An optical edge sensor has a lamp head above the wafer and a detector below it. This part joins both to an upright. Measure outward from the light beam, and down from the head's underside.

- Head, under 0.2 kg: M3 screws 22.5 out and 11 either side; 3 mm dowels 29 out and 6 either side.
- Upright: its face is 33.5 out, with M4 threads on the middle line at 6 and 17 down.
- Detector housing: its face is 18.5 out and its top 23 down, with M3 threads at 31 down, 6 either side.
- Upright and housing both have 3 mm dowel holes at 27 down, on the middle line and 13 to one side.
- Two lamp leads in a 3 mm sleeve run down at 29.5 out, 12 to the other side. They must be reachable.
- A cover 35.6 mm wide inside surrounds the lower end.
- 300 a year; cleanroom.

The two faces set the thickness at 15 mm. The part is a milled aluminium block, 35 mm wide and 48 high, so it clears the cover by 0.3 mm a side. Load is negligible; alignment of lamp and detector is the point.

The dowel holes therefore go right through. One pair of 24 mm pins lines up housing, neck and upright together, entering each neighbour by 4.5 mm. Two shorter pins in the top face place the head.

The detector's screws come from the upright's side, with heads sunk below the face that the upright covers, so the housing is fitted first. The M4 screws for the upright come from the wafer's side, sunk 7.5 mm.

A 3.1 mm hole carries the lead sleeve down the full height. Halfway it crosses a side channel, 26 mm high and 7.5 deep, where the leads can be reached. A shallow recess with two M2 threads takes a flush lid over it.

CAD program (FreeCAD, mm):

```python
"""Neck. x runs outward from the light beam, z up from the neck's underside, 48 below the head's.

NECK_Z, HEAD_Z and the heights of screws and dowels between them are the machine's: the head's underside is at 213.
"""

import FreeCAD as App
import Part
from FreeCAD import Vector

UP = Vector(0, 0, 1)
RIGHT = Vector(1, 0, 0)
LEFT = Vector(-1, 0, 0)
FRONT = Vector(0, -1, 0)
BOTH = (-1, 1)
PITCH = {2: 0.4, 2.5: 0.45, 3: 0.5, 4: 0.7, 5: 0.8, 6: 1, 8: 1.25}
CLEAR = {2: 2.4, 2.5: 2.9, 3: 3.4, 4: 4.5, 5: 5.5, 8: 9}
SUNK = {3: 6, 4: 8, 5: 9.5}
DOWEL_D, REAM_STOCK = 3, 0.1  # ISO 2338 m6 pins in H7 holes
TOWER_W = 35
NECK_X = 18.5
UPRIGHT_X = 33.5
NECK_Z = 165
HEAD_Z = 213
NECK_SCREW_ZS = (196, 207)
LID_T = 1.5
LID_R = 3
NECK_LID_W, NECK_LID_SCREWS = 12, [(0, s * 18) for s in BOTH]
HEAD_SCREWS = [(22.5, s * 11) for s in BOTH]
LAMP_WIRE = (29.5, -12)
DETECTOR_SCREWS = (-6, 6)
DETECTOR_SCREW_Z = 182
NECK_SUNK = 7.5
OPTIC_SUNK = 3.5
WIRE_HOLE = 3.1
HEAD_DOWELS = [(29, s * 6) for s in BOTH]
NECK_DOWELS = [(0, 186), (13, 186)]
HEAD_DOWEL_IN = 5
WIRE_WAY_W, WIRE_WAY_H, WIRE_WAY_DEPTH = 10.5, 26, 7.5


def level(points, z):
    """Plan points at a height."""
    return [Vector(x, y, z) for x, y in points]


def front_pocket(shape, width, height, depth, radius, at):
    """A pocket with rounded corners, cut into the front face round a centre."""
    pocket = Part.makeBox(width, depth, height, at - Vector(width / 2, 0, height / 2))
    corners = [e for e in pocket.Edges if e.BoundBox.YLength > depth / 2]
    return shape.cut(pocket.makeFillet(radius, corners))


def drill(shape, points, way, diameter, depth):
    """Holes into a face that looks along way."""
    return shape.cut([Part.makeCylinder(diameter / 2, depth, point, way * -1) for point in points])


def tap(shape, points, way, size, depth):
    """Blind threads, drilled two pitches deeper."""
    shape = drill(shape, points, way, size - PITCH[size], depth + 2 * PITCH[size])
    return drill(shape, points, way, size, depth)


def counterbore(shape, points, way, size, sunk, depth):
    shape = drill(shape, points, way, CLEAR[size], depth)
    return drill(shape, points, way, SUNK[size], sunk)


def dowel_holes(shape, points, way, depth, diameter=DOWEL_D):
    """Blind reamed holes, drilled a little deeper."""
    shape = drill(shape, points, way, diameter - REAM_STOCK, depth + 0.6)
    return drill(shape, points, way, diameter, depth)


def lid_seat(shape, width, height, screws, at):
    shape = front_pocket(shape, width + 0.3, height + 0.3, LID_T, LID_R, at)
    return tap(shape, [at + Vector(x, 0, z) for x, z in screws], FRONT, 2, 4.7)


height, middle, thick = HEAD_Z - NECK_Z, (NECK_X + UPRIGHT_X) / 2, UPRIGHT_X - NECK_X
front = Vector(middle, -TOWER_W / 2, height / 2)

neck = Part.makeBox(thick, TOWER_W, height, Vector(NECK_X, -TOWER_W / 2, 0))
neck = neck.makeChamfer(0.3, [e for e in neck.Edges if e.BoundBox.ZLength > height / 2])
neck = lid_seat(neck, NECK_LID_W, height - 2, NECK_LID_SCREWS, front)
neck = front_pocket(neck, WIRE_WAY_W, WIRE_WAY_H, WIRE_WAY_DEPTH, 2.2, front)  # channel for the LED's wires
neck = drill(neck, level([LAMP_WIRE], height), UP, WIRE_HOLE, height)
neck = drill(neck, [Vector(NECK_X, y, z - NECK_Z) for y, z in NECK_DOWELS], LEFT, DOWEL_D, thick)
neck = dowel_holes(neck, level(HEAD_DOWELS, height), UP, HEAD_DOWEL_IN + 0.5)
neck = counterbore(neck, [Vector(NECK_X, 0, z - NECK_Z) for z in NECK_SCREW_ZS], LEFT, 4, NECK_SUNK, thick)
neck = counterbore(neck, [Vector(UPRIGHT_X, y, DETECTOR_SCREW_Z - NECK_Z) for y in DETECTOR_SCREWS], RIGHT, 3, OPTIC_SUNK, thick)
neck = tap(neck, level(HEAD_SCREWS, height), UP, 3, 6.5)

result = neck
Part.show(result)
```
